- Back of a closed case for a 5 kg welding-wire spool on a robot's upper arm. It holds the case and shuts its open side.
- Datum: spool axis; u runs along the arm, v across it.
- Behind it lies a holder plate, v −57 to 57, u −180 to 210, whose own screws sit at u −155 and 193.
- In front stands the spool's spindle, with two M6 threads at u ±15. Its screws come through the holder plate and carry the spool's weight.
- The plastic case weighs under 1 kg. Its open side is 210 across, with the rim cut back to 238 over a fifth of the way round for threading the wire. It has M4 inserts at (86, 86), (−86, 86) and (−24, −112). Its screws come from behind.
- The arm swings in every direction, in dust and spatter.
- 48 a year.

Only the light case hangs on this plate, because the spindle's screws clamp it against the holder plate and take the spool's weight. So 3 mm of S235 is enough, and thin plate leaves the screws more thread in the spindle.

A 256 mm disc shuts the case. A 208 mm disc would close the 210 mm opening to a 1 mm slot, except where the rim is cut back. There a slot 15 mm wide would stay open to dust and spatter. A 242 mm disc would lap the cut-back rim by 2 mm, but miss a slit up to 4 mm wide at the root of the case's wire spout, which reaches 125 mm from the axis. At 256 mm the disc covers the slit too, and laps the cut-back rim by 9 mm. It also takes in the holes for the case's three inserts, with over 4 mm of metal outside each, so it needs no lugs. All three lie beyond the holder plate's edges at v = ±57, so a key reaches the M4 screws from behind and the case comes off with the spindle still in place.

A band 110 mm wide crosses the disc from u = −130 to 145. It stops short of the holder plate's screw heads.

Everything is flat, so one laser cut makes the outline, the three 4.5 mm holes and the two 6.6 mm holes. No bend or thread is needed. Powder coating keeps rust off.

The model, in CadQuery:

```python
"""Spool support plate."""

import math
import cadquery as cq


def polar(r, angle, centre=(0, 0)):
    return centre[0] + r * math.cos(math.radians(angle)), centre[1] + r * math.sin(math.radians(angle))


M = {4: 4.5, 6: 6.6}  # clearance hole diameters
SPOOL_BACK_T = 3
SPOOL_LUGS, SPINDLE_HOLES = [polar(121, a) for a in (45, 135)] + [polar(114, 258)], [(-15, 0), (15, 0)]

slab = (
    cq.Workplane("XY")
    .box(275, 110, SPOOL_BACK_T, centered=(True, True, False))
    .edges("|Z")
    .fillet(4)
    .translate((7.5, 0, 0))
)

support = (
    cq.Workplane("XY")
    .circle(256 / 2)  # covers the cut-back rim and the slit at the spout's root, and takes in the case's screws
    .extrude(SPOOL_BACK_T)
    .union(slab)
    .faces(">Z")
    .workplane(origin=(0, 0, 0))
    .pushPoints(SPOOL_LUGS)
    .hole(M[4])
    .faces(">Z")
    .workplane(origin=(0, 0, 0))
    .pushPoints(SPINDLE_HOLES)
    .hole(M[6])
)

result = support
```
